A robot vacuum's dirt bin slides out rearward, and this part, carried on top of the bin, locks it in until a thumb presses down. From a pivot axis in two saddles, 3.3 mm wide and 9.3 to 15.5 mm each side of the middle, which 7 mm screw heads close 1.55 mm above the axis once the part is in, the robot's 12 mm wide catch has its front face 49.8 mm behind and lower edge 2.3 mm up; a 5 mm post 55.5 mm behind has a 7 mm head, underside 2.05 mm up, as the upper stop; a spring of 4.4 mm bore pushes up 66 mm behind with 2 N, 4 N when pressed; and the bin's top lies 3 mm below. The thumb's opening is 38.8 mm wide, from 59.6 mm behind to the bin's rear wall at 72.4 mm, its face 8 mm up; someone may lift the robot by its bin, 41 N; 300,000 a year.

I make it a one-piece lever in moulded ABS: trunnions, tongue, hook and thumb button together. The 3 mm trunnions drop into the saddles from above, and the screw heads then keep them down, even when the thumb presses on one corner of the button. The tongue is 18 mm wide and 2 mm thick, and a 5.6 mm hole lets it rise round the post until the head stops it.

The hook stands 0.12 mm ahead of the catch and overlaps it by 1.4 mm. A swing of 2.4° lowers it by 2.1 mm, so it clears. The catch lies above the pivot, so a pull on the bin turns the hook further up, not out. At 41 N the trunnions, loaded 3.2 mm out, see about 24 MPa of bending. A slope on the hook's front makes it duck when the bin is pushed home.

The button is 38 mm wide and ends 0.3 mm below the surrounding face. It is hollow underneath, with a 3.6 mm stud that centres the spring, and shallow grooves give the thumb grip.

The part in FreeCAD (millimetres):

```python
"""Latch, in the robot's coordinates: the pivot axis runs along x at y 100, z 73; +y is behind, +z is up."""

import math

import FreeCAD as App
import Part
from FreeCAD import Vector

WALL = 2
DRAFT = 0.6
BOSS_S = 5
RADIUS = 175
TOP = 81
BIN_R = 174.4
LATCH_W = 38
LATCH_FRONT = 160
LATCH_Z = 73
LATCH_RIBS = 13
LATCH_PIVOT, LATCH_PIN, LATCH_TONGUE, HOOK_TOP = (100, LATCH_Z), 3, 18, 76.7
LATCH_STOP = (0, 155.5)
LATCH_SPRING_Y = 166
CATCH_Y = 149.8


def rect(x0, x1, y0, y1, r, z):
    """A rectangular wire with rounded corners, at height z."""
    centres = [(x1 - r, y0 + r, 270), (x1 - r, y1 - r, 0), (x0 + r, y1 - r, 90), (x0 + r, y0 + r, 180)]
    arcs = [Part.makeCircle(r, Vector(x, y, z), Vector(0, 0, 1), a, a + 90) for x, y, a in centres]
    edges = []
    for i, arc in enumerate(arcs):
        following = arcs[(i + 1) % 4]
        edges += [arc, Part.makeLine(arc.Vertexes[-1].Point, following.Vertexes[0].Point)]
    return Part.Wire(edges)


def prism(half_width, front, r, back_r, start, end):
    """A block with rounded front corners and a back of radius back_r, drawn from start up to end, narrowing by the draft."""
    inset = (end - start) * math.tan(math.radians(DRAFT))
    back = RADIUS + 5  # beyond the round back
    bottom = rect(-half_width, half_width, front, back, r, start)
    upper = rect(-half_width + inset, half_width - inset, front + inset, back - inset, r - inset, end)
    block = Part.makeLoft([bottom, upper], True, True)
    return block.common(Part.makeCone(back_r, back_r - inset, end - start, Vector(0, 0, start)))


top, half, face = TOP - 0.3, LATCH_W / 2, CATCH_Y - 0.12
button = prism(half, LATCH_FRONT, 4.6, BIN_R - 2.4, LATCH_Z, top)
hollow = prism(half - 1.6, LATCH_FRONT + 1.6, 3, BIN_R - 4, LATCH_Z, top - WALL)

# a lever on trunnions
tongue = Part.Face(rect(-LATCH_TONGUE / 2, LATCH_TONGUE / 2, LATCH_PIVOT[0] - 2.5, LATCH_FRONT + 1.4, 1, LATCH_Z)).extrude(Vector(0, 0, WALL))
pin = Part.makeCylinder(LATCH_PIN / 2, 30, Vector(-15, *LATCH_PIVOT), Vector(1, 0, 0))

# the hook, with its lead-in
points = [(face, LATCH_Z + WALL), (face, HOOK_TOP), (face - 0.6, HOOK_TOP), (face - 3.6, LATCH_Z + WALL)]
hook = Part.Face(Part.makePolygon([Vector(-5, y, z) for y, z in points + points[:1]])).extrude(Vector(10, 0, 0))

latch = button.multiFuse([tongue, pin, hook]).removeSplitter()
latch = latch.cut(hollow)
latch = latch.fuse(Part.makeCylinder(3.6 / 2, 2, Vector(0, LATCH_SPRING_Y, top - WALL - 2))).removeSplitter()
latch = latch.cut(Part.makeCylinder((BOSS_S + 0.6) / 2, WALL, Vector(*LATCH_STOP, LATCH_Z)))

# grip
pitch = (LATCH_W - 4) / LATCH_RIBS
for k in range(LATCH_RIBS + 1):
    x = (k - LATCH_RIBS / 2) * pitch
    latch = latch.cut(Part.makeBox(1, 30, 1, Vector(x - 0.5, LATCH_SPRING_Y - 15, top - 0.4)))

result = latch.removeSplitter()
Part.show(result)
```
